- Job: the bottom of a kiln robot's hub. Six legs spread from the hub, and a slewing frame hangs under it. Angles count from one leg, radii from the hub's axis.
- Legs: every 60°. Each stands between two upright 10 mm plates, whose inner faces are 73 mm either side of the leg's line and which run out to 575 mm. They are welded on top. Between them, under the leg's cylinder, hangs a valve 44 mm wide, from 525 mm outward; it is fitted from below.
- Below: a ball slewing ring, inner half 322 to 394 mm across, with twelve M12 bolts on a 356 mm circle from 15° and two 10 mm dowels at 0° and 180°. It needs a flat seat.
- Slew motor: on top, 290 mm out at 90°. Pilot 101.6 mm, two M12 screws 146 mm apart on the radius. Its 100 mm pinion must pass.
- Centre: a rotary union with a 100 mm rotor going through, and four M8 screws on a 160 mm circle from 45°.
- Load: 18 kN·m overturning and about 10 kN hanging.
- Three a year.

Everything meets on this one plate, so its bolt and screw holes should come from one cut. I laser it from 15 mm S355, which welds well to the leg plates.

The worst ring bolt sees 4 × 18/(12 × 0.356) = 17 kN, plus 1 kN of hanging weight. Two bolts fall between each leg's uprights, close to the plates that take their pull.

Six arms, 184 mm wide and reaching out to 585 mm, carry the uprights. That leaves 9 mm outside each for a fillet weld. The arm ends have a notch 90 mm wide, from 520 mm outward, under the legs' valves.

Welding will pull the plate out of flat. So a ring from 316 to 416 mm diameter is milled 1 mm deep on the underside afterwards, which leaves 14 mm. The motor's pilot and the dowels need closer holes than a laser cuts, and welding would shift them. So the laser cuts the motor's hole to only 98 mm and leaves the dowel holes out. In the same set-up as the seat, the first is bored to the 101.6 mm pilot, and the other two are drilled and reamed to 10 H7; the model shows them finished. The pinion then goes through with 0.8 mm a side. The motor and union screws thread straight into the plate. The centre hole is 110 mm, 5 mm clear of the rotor all round.

The model, in CadQuery:

```python
"""Hub floor."""

import math
import cadquery as cq

SIDES = (-1, 1)


def polar(length, angle, start=(0, 0)):
    return (start[0] + length * math.cos(math.radians(angle)), start[1] + length * math.sin(math.radians(angle)))


def circle_of(count, diameter, first=0):
    return [polar(diameter / 2, first + k * 360 / count) for k in range(count)]


CLEAR = {3: 3.4, 4: 4.5, 5: 5.5, 6: 6.6, 8: 9, 10: 11, 12: 13.5, 16: 17.5, 20: 22}  # ISO 273 clearance holes
DOWEL_D = 10
SKIM = 1  # what the mill takes off a rolled or welded face
LEGS = 6
HUB_FLOOR_T = 15
HUB_FLOOR_R = 380
HUB_ARM_END = 585
HUB_ARM_HALF = 92
HUB_NOTCH_X, HUB_NOTCH_HALF = 520, 45
MODULE = 5
RING_TEETH = 98
PINION_TEETH = 18
GEAR_CENTRES = MODULE * (RING_TEETH + PINION_TEETH) / 2
INNER_SCREWS = circle_of(12, 356, 15)
INNER_DOWELS = circle_of(2, 356)
INNER_SEAT = (316, 416)
MOTOR_PILOT = 101.6
MOTOR_EARS = 146
HUB_DRIVE_ANGLE = 90
UNION_ROTOR_D = 100
UNION_SCREWS = circle_of(4, 160, 45)


def rounded(corners):
    """A polygon through (x, y, fillet)."""
    points, arcs = [cq.Vector(x, y) for x, y, _ in corners], []
    for k, p in enumerate(points):
        r = corners[k][2]
        u, v = (points[k - 1] - p).normalized(), (points[(k + 1) % len(points)] - p).normalized()
        half = math.acos(u.dot(v)) / 2
        arcs.append((p + u * (r / math.tan(half)), p + (u + v).normalized() * (r / math.sin(half) - r), p + v * (r / math.tan(half))))
    start = arcs[-1][2]
    outline = cq.Workplane("XY").moveTo(start.x, start.y)
    for a, m, b in arcs:
        outline = outline.lineTo(a.x, a.y).threePointArc((m.x, m.y), (b.x, b.y))
    return outline.close()


def drive_holes(angle):
    motor = polar(GEAR_CENTRES, angle)
    return (INNER_SCREWS, CLEAR[12]), (INNER_DOWELS, DOWEL_D), ([motor], MOTOR_PILOT), ([polar(s * MOTOR_EARS / 2, angle, motor) for s in SIDES], 12)


def inner_seat():
    """The faced seat of an inner ring, to be cut from z = 0 upward."""
    return cq.Workplane("XY").circle(INNER_SEAT[1] / 2).circle(INNER_SEAT[0] / 2).extrude(SKIM)


root = math.sqrt(HUB_FLOOR_R**2 - HUB_ARM_HALF**2)
arm = [(root, -HUB_ARM_HALF, 20), (HUB_ARM_END, -HUB_ARM_HALF, 6), (HUB_ARM_END, -HUB_NOTCH_HALF, 6), (HUB_NOTCH_X, -HUB_NOTCH_HALF, 12)]
arm += [(x, -y, r) for x, y, r in reversed(arm)]
arm.append((*polar(HUB_FLOOR_R + 15, 180 / LEGS), 100))
corners = [(*polar(x, k * 360 / LEGS, polar(y, k * 360 / LEGS + 90)), r) for k in range(LEGS) for x, y, r in arm]

floor = rounded(corners).extrude(HUB_FLOOR_T)
for points, diameter in (*drive_holes(HUB_DRIVE_ANGLE), ([(0, 0)], UNION_ROTOR_D + 10), (UNION_SCREWS, 8)):
    floor = floor.cut(cq.Workplane("XY").pushPoints(points).circle(diameter / 2).extrude(HUB_FLOOR_T))
floor = floor.cut(inner_seat())

result = floor
```
